The rear bracket closes a servo motor's stator and carries rear bearing, encoder and cable entry. z runs forward from its rear face, x across, y up from the axis.

- Shell: face at z 20, bore about 54.45; M3 tie bolts at x ±13.4, y ±26.84 reach 6.5 in.
- Bearing 28 × 8, z 1.4 to 9.4, held both ways by a 40.8 plate, three M2.5 at radius 16.8.
- Encoder holder: lip for a 41.4 bore, seat at z −1.5, M2.5 at radius 23.4, 0° and 195°.
- Cover: M3 at ±13.4, ±26.5, 5.5 in.
- Cable cap on a flat at y 29.7: M2.5 at x ±9.7, z 15.3. Under it an M3 earth screw (x 5.6, z 9.5) and a keyed plug, 9.9 × 3.9, going down at x −2.9, z 10.3.
- Wiring board: radius 25.2, parts back to z 9.9.

Loads: 78 N radial, 233 N rearward. Hosed. 50,000 yearly.

So many bosses and seats at this volume call for a die casting in A380, then turning from both sides. Bearing seat and 41.4 encoder bore are cut from the rear, so they share one axis; the 54.42 spigot is cut from the front.

The bearing stops on a 1.5 mm lip with a 24 mm hole. Its rear face stands 0.3 proud of the plate's floor, so the plate clamps the ring and not the casting.

Tie bolts and cover screws meet almost end to end in 20 mm. Both threads are blind, 9 and 7.7 deep, with about 0.8 mm of metal between the drill tips, so no water follows a screw inside.

Ribs stand at the sides and below only; the top stays free for the plug. Its window has a key notch, which lets the plug enter one way only, and 0.5 mm of play at the ends and round the key, but 0.25 on each side along z. With its key, 1 mm proud, the plug is 4.9 deep, and about 4.7 near its drafted tip. With 0.5 of play along z the plain slot would be 4.9 wide too, and a plug turned round would slide in 0.5 off its pins and could swap two phases. At 4.4 the slot stops a turned plug at its tip, which is about 0.3 too deep to enter. The flat between the upper lobes is milled for the cap's gasket.

The part in FreeCAD (millimetres):

```python
"""Rear bracket."""

import FreeCAD as App
import Part
from FreeCAD import Vector
from math import acos, atan2, cos, degrees, hypot, radians, sin, tan

MIDDLE_SEAM = -75.5
REAR_SEAM = -95.5
BODY_R = 29.7
SCREW_X, SCREW_Y = 13.4, 26.5  # the middle of a lobe, and of its cover screw
FRAME_CIRCLE = 60  # leaves the shell a web of 0.8 inside each frame screw, which carries the shrink fit
CREASE_ANGLE = 44
VALLEY_X, LOBE_EDGE_X = 8.6, 9.4
DECK_HALF, DECK_Y = 15.2, 30.3
SWELL = 0.2  # castings and cover are this much fuller at their parting line
DRAFT, CORE_DRAFT = 1, 2.75
STOCK = 0.5  # on faces that are machined after casting
LEAD_IN = 0.4
SHELL_REAR_BORE = 54.4
SPIGOT_H, ROOM_R = 2, 26
SPIGOT_OVER = 0.02  # over the shell's bores as turned; the shrink fit opens them to a close sliding fit
REAR_BEARING = (12, 28, 8, 17.1)
RIB_T = 2.2
RIB_BLEND = 0.8
REAR_L = MIDDLE_SEAM - REAR_SEAM
RING_IN_R, RING_OUT_R, RING_H = 20.7, 26.2, 1.5
PLATE_FLOOR, REAR_WEB = 1.7, 2.5
REAR_BEARING_Z, LIP_T, LIP_HOLE, REAR_HUB_R = 1.4, 1.5, 24, 16.4
PLATE_SCREW_R, PLATE_SCREW_ANGLES = 16.8, (60, 180, 300)
HOLDER_SCREW_R, HOLDER_SCREW_ANGLES = 23.4, (0, 195)
BOSS_R, PLATE_BOSS_END, HOLDER_BOSS_END = 2.9, 9.5, 7
SMALL_THREAD, FRAME_THREAD, COVER_THREAD, CAP_THREAD = 5.6, 9, 7.7, 4.2  # to the tip of a bottoming tap, three pitches or more past each screw
DRILLED_PAST = 1.6
EARTH_X = 5.6
EARTH_STATION = -86
PHASE_X = -2.9
PHASE_STATION = -85.2
PHASE_PITCH = 3
PHASE_PLUG_T = 3.9
PLUG_KEY_W = 2.4
PLUG_KEY_T = 1
WINDOW_PLAY = 0.5
WINDOW_SIDE_PLAY = 0.25  # along z; with 0.5 the slot would also take the plug turned round
CAP_STATION = -80.2
CAP_SCREW_Y = 9.7
SCREWS = [(sx * SCREW_X, sy * SCREW_Y) for sy in (1, -1) for sx in (1, -1)]
FRAME_SCREW_Y = ((FRAME_CIRCLE / 2) ** 2 - SCREW_X ** 2) ** 0.5
FRAME_SCREWS = [(sx * SCREW_X, sy * FRAME_SCREW_Y) for sy in (1, -1) for sx in (1, -1)]
OVER = App.Rotation(Vector(1, 0, 0), 180)


def polar(r, angle):
    return r * cos(radians(angle)), r * sin(radians(angle))


def lean(height, angle=DRAFT):
    """How far a drafted wall moves over that height."""
    return height * tan(radians(angle))


def half_section(points):
    """The (radius, z) section of a round shape; a third number rounds that corner."""
    corners = [Vector(0, p[0], p[1]) for p in points]
    bends = []
    for i, p in enumerate(points):
        corner = corners[i]
        if len(p) == 3:
            radius = p[2]
            back = (corners[i - 1] - corner).normalize()
            onward = (corners[(i + 1) % len(corners)] - corner).normalize()
            half = back.getAngle(onward) / 2
            middle = corner + (back + onward).normalize() * (radius / sin(half) - radius)
            bends.append([corner + back * (radius / tan(half)), middle, corner + onward * (radius / tan(half))])
        else:
            bends.append([corner])
    edges = []
    for bend, following in zip(bends, bends[1:] + bends[:1]):
        if len(bend) == 3:
            edges.append(Part.Arc(*bend).toShape())
        edges.append(Part.LineSegment(bend[-1], following[0]).toShape())
    return Part.Face(Part.Wire(edges))


def revolved(points):
    return half_section(points).revolve(Vector(0, 0, 0), Vector(0, 0, 1), 360)


def body_section(z):
    """The lobed section of the drafted body at that height."""
    r, inset = BODY_R + SWELL, lean(z + STOCK)
    lobe_r, edge_r = r - SCREW_Y, 1 + SWELL
    crease = polar(r, CREASE_ANGLE)
    dx, dy = crease[0] - SCREW_X, crease[1] - SCREW_Y
    touch = degrees(atan2(dy, dx) + acos(lobe_r / hypot(dx, dy)))
    # the lobe's edge runs down into the valley, square to this angle
    edge = degrees(atan2(LOBE_EDGE_X - VALLEY_X + 1.2, -(lobe_r + 0.5)))
    nx, ny = polar(1, edge)
    reach = (LOBE_EDGE_X - SWELL) * nx + r * ny
    valley_angle = edge - degrees(acos(reach / r))
    edge_y = r - edge_r
    edge_x = (reach - edge_r - edge_y * ny) / nx
    # centre, radius before the draft, and the angles of both ends
    arcs = [(crease, 0, CREASE_ANGLE, touch),
            ((SCREW_X, SCREW_Y), lobe_r, touch, 90),
            ((edge_x, edge_y), edge_r, 90, edge),
            (polar(r, valley_angle), 0, edge, valley_angle)]

    # the four lobes, each as its arcs' points, counterclockwise
    lobes = []
    for sx, sy in ((1, 1), (-1, 1), (-1, -1), (1, -1)):
        lobe = []
        for (cx, cy), radius, a0, a1 in arcs:
            points = []
            for a in (a0, (a0 + a1) / 2, a1):
                x, y = polar(radius - inset, a)
                points.append(Vector(sx * (cx + x), sy * (cy + y), z))
            lobe.append(points)
        if sx != sy:
            lobe = [points[::-1] for points in lobe[::-1]]
        lobes.append(lobe)

    edges = []
    for i, lobe in enumerate(lobes):
        for j, points in enumerate(lobe):
            if j > 0:
                edges.append(Part.LineSegment(lobe[j - 1][2], points[0]).toShape())
            edges.append(Part.Arc(*points).toShape())
        # the round part, up to the next lobe
        middle = Vector(*polar(r - inset, 90 * (i + 1)), z)
        edges.append(Part.Arc(lobe[-1][2], middle, lobes[(i + 1) % 4][0][0]).toShape())
    return Part.Wire(edges)


def deck(z):
    """The flat top between the upper lobes."""
    inset = lean(z + STOCK)
    x, y0, y1 = DECK_HALF - inset, SCREW_Y - 2 + inset, DECK_Y - inset
    return Part.makePolygon([Vector(-x, y0, z), Vector(x, y0, z), Vector(x, y1, z), Vector(-x, y1, z), Vector(-x, y0, z)])


def rib(angle, r0, r1, z0, z1):
    """A drafted radial rib from z0 up to its free edge at z1."""
    half, foot = RIB_T / 2, RIB_T / 2 + lean(abs(z1 - z0), CORE_DRAFT)
    side = Part.makePolygon([Vector(r0, -foot, z0), Vector(r0, foot, z0), Vector(r0, half, z1), Vector(r0, -half, z1), Vector(r0, -foot, z0)])
    return Part.Face(side).extrude(Vector(r1 - r0, 0, 0)).rotated(Vector(0, 0, 0), Vector(0, 0, 1), angle)


def rib_foot_edges(shape, angle, floor, z1):
    """The edges where a rib meets the floor, the hub and the wall."""
    ux, uy = polar(1, angle)
    edges = []
    for e in shape.Edges:
        c = e.CenterOfMass
        along, across = c.x * ux + c.y * uy, c.y * ux - c.x * uy
        if not (REAR_HUB_R - 0.5 < along < ROOM_R + 0.5 and abs(across) < RIB_T / 2 + 0.3):
            continue
        if not floor - 0.01 < c.z < z1 + 0.01:
            continue
        # the rib's own two long top edges stay sharp
        if c.z < z1 - 0.01 or e.Length < RIB_T + 0.2:
            edges.append(e)
    return edges


REAR_SEAT_R, LIP_Z = REAR_BEARING[1] / 2, REAR_BEARING_Z + REAR_BEARING[2]
SPIGOT_R = (SHELL_REAR_BORE + SPIGOT_OVER) / 2
RING_CONTOUR = [(RING_OUT_R - LEAD_IN, -RING_H), (RING_OUT_R, LEAD_IN - RING_H), (RING_OUT_R, 1)]
REAR_SEAT_CONTOUR = [(RING_IN_R + LEAD_IN + STOCK, -RING_H - STOCK), (RING_IN_R, LEAD_IN - RING_H), (RING_IN_R, PLATE_FLOOR), (REAR_SEAT_R + LEAD_IN, PLATE_FLOOR),
                     (REAR_SEAT_R, PLATE_FLOOR + LEAD_IN), (REAR_SEAT_R, LIP_Z), (LIP_HOLE / 2, LIP_Z), (LIP_HOLE / 2, LIP_Z + LIP_T + STOCK)]
REAR_SPIGOT_CONTOUR = [(SPIGOT_R, REAR_L - 1), (SPIGOT_R, REAR_L + SPIGOT_H - LEAD_IN), (SPIGOT_R - LEAD_IN, REAR_L + SPIGOT_H)]


def within(contour):
    """All between the contour and the axis."""
    return revolved([*contour, (0, contour[-1][1]), (0, contour[0][1])])


def rear_body():
    """The rear bracket with its ring and spigot turned, before boring and drilling."""
    mouth = REAR_L + SPIGOT_H + STOCK
    floor, hub_end = PLATE_FLOOR + REAR_WEB, LIP_Z + LIP_T
    body = Part.makeLoft([body_section(0), body_section(REAR_L)], True, True)
    flat = Part.makeLoft([deck(0), deck(REAR_L)], True, True)
    shape = body.fuse([flat, within(RING_CONTOUR + REAR_SPIGOT_CONTOUR)]).removeSplitter()
    shape = shape.cut(within([(ROOM_R, mouth), (ROOM_R - lean(mouth - floor, CORE_DRAFT), floor, 1.2),
                              (REAR_HUB_R + lean(hub_end - floor, 2), floor, 1.2), (REAR_HUB_R, hub_end, 0.8)]))
    rib_end = HOLDER_BOSS_END - 0.5
    for angle in (0, 180, 270):
        shape = shape.fuse(rib(angle, REAR_HUB_R - 1, ROOM_R + 1, floor - 1, rib_end)).removeSplitter()
        shape = shape.makeFillet(RIB_BLEND, rib_foot_edges(shape, angle, floor, rib_end))
    bosses = []
    for radius, angles, end in ((PLATE_SCREW_R, PLATE_SCREW_ANGLES, PLATE_BOSS_END), (HOLDER_SCREW_R, HOLDER_SCREW_ANGLES, HOLDER_BOSS_END)):
        for a in angles:
            bosses.append(Part.makeCone(BOSS_R + lean(end - floor + 1, 2), BOSS_R, end - floor + 1, Vector(*polar(radius, a), floor - 1)))
    return shape.fuse(bosses).removeSplitter()


CAP_HOLES = [(side * CAP_SCREW_Y, CAP_STATION - REAR_SEAM) for side in (1, -1)]
EARTH_HOLE = (EARTH_X, EARTH_STATION - REAR_SEAM)
WINDOW_MIDDLE = (PHASE_X, PHASE_STATION - REAR_SEAM)
DECK_DEPTH = 7
WINDOW_KEY_Y = PHASE_PLUG_T / 2 + PLUG_KEY_T - PLUG_KEY_W / 2


def slot(a, b, width):
    """A slot of the deck's depth around the line from a to b."""
    tip = (b - a).normalize() * (width / 2)
    side = Vector(-tip.y, tip.x, 0)
    wire = Part.Wire([
        Part.LineSegment(a + side, b + side).toShape(),
        Part.Arc(b + side, b + tip, b - side).toShape(),
        Part.LineSegment(b - side, a - side).toShape(),
        Part.Arc(a - side, a - tip, a + side).toShape(),
    ])
    return Part.Face(wire).extrude(Vector(0, 0, -DECK_DEPTH))


def keyed_window(play, side_play):
    """The phase plug's window; the key points along y, to the rear, where the slot has the side play."""
    half = PHASE_PITCH + play - side_play
    return [slot(Vector(-half, 0, 0), Vector(half, 0, 0), PHASE_PLUG_T + 2 * side_play),
            slot(Vector(0, 0, 0), Vector(0, WINDOW_KEY_Y, 0), PLUG_KEY_W + 2 * play)]


def tapped_hole(d, pitch, depth, position, turn=App.Rotation()):
    """A blind thread along -z, with the tap drill's end below it."""
    core, end = (d - pitch) / 2, depth + DRILLED_PAST * pitch
    hole = revolved([(0, 0), (d / 2, 0), (d / 2, -depth), (core, -depth), (core, -end), (0, -end - lean(core, 20))])
    hole.Placement = App.Placement(position, turn)
    return hole


top = App.Rotation(Vector(1, 0, 0), -90)  # turns z to the deck's normal
part = rear_body()
part = part.cut(within(REAR_SEAT_CONTOUR))
part = part.cut(Part.makeBox(80, 10, 40, Vector(-40, BODY_R, -10)))

# threads whose screws stand in the open are blind, so that no water follows them in
holes = [tapped_hole(3, 0.5, FRAME_THREAD, Vector(x, y, REAR_L)) for x, y in FRAME_SCREWS]
holes += [tapped_hole(3, 0.5, COVER_THREAD, Vector(x, y, 0), OVER) for x, y in SCREWS]
holes += [tapped_hole(2.5, 0.45, CAP_THREAD, Vector(x, BODY_R, z), top) for x, z in CAP_HOLES]
for radius, angles, z in ((PLATE_SCREW_R, PLATE_SCREW_ANGLES, PLATE_FLOOR), (HOLDER_SCREW_R, HOLDER_SCREW_ANGLES, -RING_H)):
    holes += [tapped_hole(2.5, 0.45, SMALL_THREAD, Vector(*polar(radius, a), z), OVER) for a in angles]
holes.append(Part.makeCylinder(3 / 2, DECK_DEPTH, Vector(EARTH_HOLE[0], BODY_R, EARTH_HOLE[1]), Vector(0, -1, 0)))
for opening in keyed_window(WINDOW_PLAY, WINDOW_SIDE_PLAY):
    opening.Placement = App.Placement(Vector(WINDOW_MIDDLE[0], BODY_R, WINDOW_MIDDLE[1]), top)
    holes.append(opening)

result = part.cut(holes).removeSplitter()
Part.show(result)
```
